Design the lower equipment deck of a wheeled serving robot. Positions are (x, y) in mm from the body's axis; the robot drives toward -y.

- Below: four pillars at (±118, ±136), each with a 12 mm pilot 2.5 high and an M8 stud. Spacers clamp the deck from above, with up to 300 N at a corner from the upper body.
- A plastic skirt rests on the deck's top, held by six M4 screws from above, on a radius of 189, every 60° from +x. Inside, its flat top reaches a radius of 197.
- On top: two driver boards, centred at (62, 16) and (62, 104), M3 fixings 60 x 70.
- Two brake resistors at (±45, -75), each with two M3 screws, 39.7 x 21.4 apart diagonally. Each may shed 40 W into the deck.
- Brackets with M4 screws at (-117, 105), (17, 105) and (±10, -168).
- Leads pass at (±120, 42), (-59, 130), (-5, 130) and (44, -156).
- Dry interior; 200 a year.

The deck has to hold many small things in exact places, stay flat between its pillars and carry off heat. A laser-cut disc of 3 mm aluminium 5052 does all three, and needs no tool of its own at 200 a year.

Its radius is 196 mm, which leaves 1 mm to the skirt's inner rounding and puts 7 mm of metal outside the centres of the skirt's screws. Four 12.4 mm holes drop over the 12 mm pilots, so the deck finds its place before anything is tightened.

Nobody can reach a loose nut underneath once the deck is in. The M4 holes are therefore cut to 5.4 mm and the resistors' holes to 4.2 mm, for self-clinching nuts pressed in from below. The boards get 4.2 mm holes for pressed standoffs. Five 20 mm holes take rubber grommets, which keep the cut edges off the leads. The resistors lie straight on the bare sheet, which spreads their heat.

CAD program (build123d, mm):

```python
"""Middle deck."""

from math import cos, radians, sin
from build123d import *

SIDES = (-1, 1)  # -1: the robot's right, at -x; it drives toward -y
CLINCH_HOLE = {3: 4.2, 4: 5.4}
STANDOFF_HOLE = 4.2
RING_SCREW_R = 189
RING_SCREWS = 6
DECK_T = 3
DECK_R = 196
PILLAR_X = 118
PILLAR_Y = 136
DECK_PILOT_D = 12
DECK_PILOT_PLAY = 0.4
PILLARS = [(a * PILLAR_X, b * PILLAR_Y) for b in SIDES for a in SIDES]
GROMMET_HOLE, CHASSIS_GROMMET, PLUS_GROMMET, MINUS_GROMMET = 20, (44, -156), (-59, 130), (-5, 130)
DRIVE_GROMMETS = [(a * 120, 42) for a in SIDES]
DECK_GROMMETS = [*DRIVE_GROMMETS, PLUS_GROMMET, MINUS_GROMMET, CHASSIS_GROMMET]
BOARD_INSET = 5
DRIVER_SIZE = (70, 80)
DRIVERS = [(62, 16), (62, 104)]
BRAKES = [(a * 45, -75) for a in SIDES]
BRAKE_PITCH = (39.7, 21.4)
BRACKET_FOOT = 26
RAIL_X = -50
RAIL_Y = 88
RAIL_PITCH = 134
RANGE_Y = -185
RAIL_FEET = [(RAIL_X + a * RAIL_PITCH / 2, RAIL_Y + BRACKET_FOOT - 9) for a in SIDES]
RANGE_FEET = [(a * 10, RANGE_Y + BRACKET_FOOT - 9) for a in SIDES]


def grid(pitch, at=(0, 0)):
    return [(at[0] + a * pitch[0] / 2, at[1] + b * pitch[1] / 2) for a in SIDES for b in SIDES]


def ring(r, count, start=0):
    return [(r * cos(radians(start + 360 * k / count)), r * sin(radians(start + 360 * k / count))) for k in range(count)]


def board_holes(size, at=(0, 0)):
    return grid([v - 2 * BOARD_INSET for v in size], at)


def holes(d, spots):
    """Cuts round holes from the sketch in hand."""
    with Locations(*spots):
        Circle(d / 2, mode=Mode.SUBTRACT)


RING_HOLES = ring(RING_SCREW_R, RING_SCREWS)
DRIVER_HOLES = [spot for at in DRIVERS for spot in board_holes(DRIVER_SIZE, at)]
BRAKE_FEET = [(a * BRAKE_PITCH[0] / 2, a * BRAKE_PITCH[1] / 2) for a in SIDES]
BRAKE_HOLES = [(x + dx, y + dy) for x, y in BRAKES for dx, dy in BRAKE_FEET]

with BuildPart() as deck:
    with BuildSketch():
        Circle(DECK_R)
        holes(DECK_PILOT_D + DECK_PILOT_PLAY, PILLARS)
        holes(GROMMET_HOLE, DECK_GROMMETS)
        holes(CLINCH_HOLE[4], RING_HOLES + RAIL_FEET + RANGE_FEET)
        holes(CLINCH_HOLE[3], BRAKE_HOLES)
        holes(STANDOFF_HOLE, DRIVER_HOLES)
    extrude(amount=DECK_T)

result = deck.part
```
